A signal pin has to pass through the wall of a vacuum chamber without touching it. Please design the insulator between pin and wall.

Measured from the collar's inner end, the collar runs from 0 to 4.5 mm with a bore of 6 mm. It is nickel alloy 625, and its ends must stay clear for seating and welding. The pin is stainless 430, 2.5 mm across, on the same axis and passing right through.

The insulator must hold the pin for good against an axial push of 118 N, seal against helium, and stand a 200 °C bake and years at up to 80 °C. Anything that creeps or gives off gas is out. Count on 6,000 a year.

Nothing organic can seal a permanent vacuum, so the insulator is glass fused to both metals. Soda-lime glass is close to 430 in expansion and below alloy 625. As the joint cools, the collar shrinks onto the glass and keeps it in compression, the way glass is strong.

It starts as a length of drawn tube that slips between pin and collar, slumps onto both at 980 °C and is cooled slowly with them. Cut tube needs no mould.

Fused, it fills the space from 2.5 to 6 mm, which leaves 1.75 mm of glass between pin and collar. It is 4 mm long and sits 0.25 mm inside each end of the collar, so the seating and weld edges stay free. The 118 N push shears the pin's surface at 118 / (π × 2.5 × 4) = 3.8 MPa. Helium tightness has to be tested.

CAD program (FreeCAD, mm):

```python
"""Glass bead. As fused. Its inner end is z = 0, which lies at 0.25 mm from the collar's inner end."""

import FreeCAD as App
import Part
from FreeCAD import Vector

STEM_D = 2.5
COLLAR_BORE = 6
BEAD_L = 4
d = COLLAR_BORE
bore = STEM_D
length = BEAD_L

piece = Part.makeCylinder(d / 2, length)
piece = piece.cut(Part.makeCylinder(bore / 2, length + 2, Vector(0, 0, -1)))

result = piece
Part.show(result)
```
